The neutral stem of a 400 V transformer winding passes down through a 56 hole in the earthed steel cover, and below the cover it needs an insulator that also takes the clamp load between them. The stem is 30 across, with a collar of 56 diameter that pushes up from below through a 2 mm cushion; above, the insulator bears on the cover's underside through another 2 mm cushion, 88 outside and 55.5 inside, and the 52 spigot of the upper insulator reaches 5.5 below that underside. It sits in mineral oil at up to 100 C, and 200 are needed a year.

Porcelain insulates, stands hot oil and does not creep under a lasting clamp load, so the stem stays tight. The piece is round throughout, and is turned, glazed and fired.

It is a thick sleeve, 84 across and 35 high. Its bore of 32 leaves 1 round the stem, which allows for the uneven shrinkage of firing.

In the top is a recess, 56 across and 7 deep. The upper insulator's spigot dips 3.5 into it and stays 3.5 off its floor. The two porcelains thus overlap, with no straight gap from the stem to the edge of the hole, and they never press on each other. The rim round the recess is 14 wide and takes the load.

The lower outer edge has a radius of 10. The flat inside it is still 64 across, so the 56 collar bears fully. From collar to cover the outer surface measures about 45.

The part in OpenSCAD (millimetres):

```openscad
// Neutral lower porcelain. z = 0 is its lower face, on the collar's cushion; the cover's underside lies at z = 37.

$fn = 180;

stem = 30;
hole = 56;
foot = 88;

LV_LOWER_H = 35;
LV_RECESS = 7;
LV_SHED_IN = 4;
STEM_PLAY = 2;

bore = (stem + STEM_PLAY) / 2;
rim = (foot - LV_SHED_IN) / 2;
floor_z = LV_LOWER_H - LV_RECESS;
rim_fillet = 10;
fillet_steps = 24;

// A body of revolution about z from corners [r, z]
module turned(profile) {
    rotate_extrude()
        polygon(profile);
}

turned(concat(
    [[bore, 0]],
    [for (i = [0 : fillet_steps])
        let (a = -90 + 90 * i / fillet_steps)
        [rim - rim_fillet + rim_fillet * cos(a), rim_fillet + rim_fillet * sin(a)]],
    [
        [rim, LV_LOWER_H],
        [hole / 2, LV_LOWER_H],
        [hole / 2, floor_z],
        [bore, floor_z]
    ]
));
```
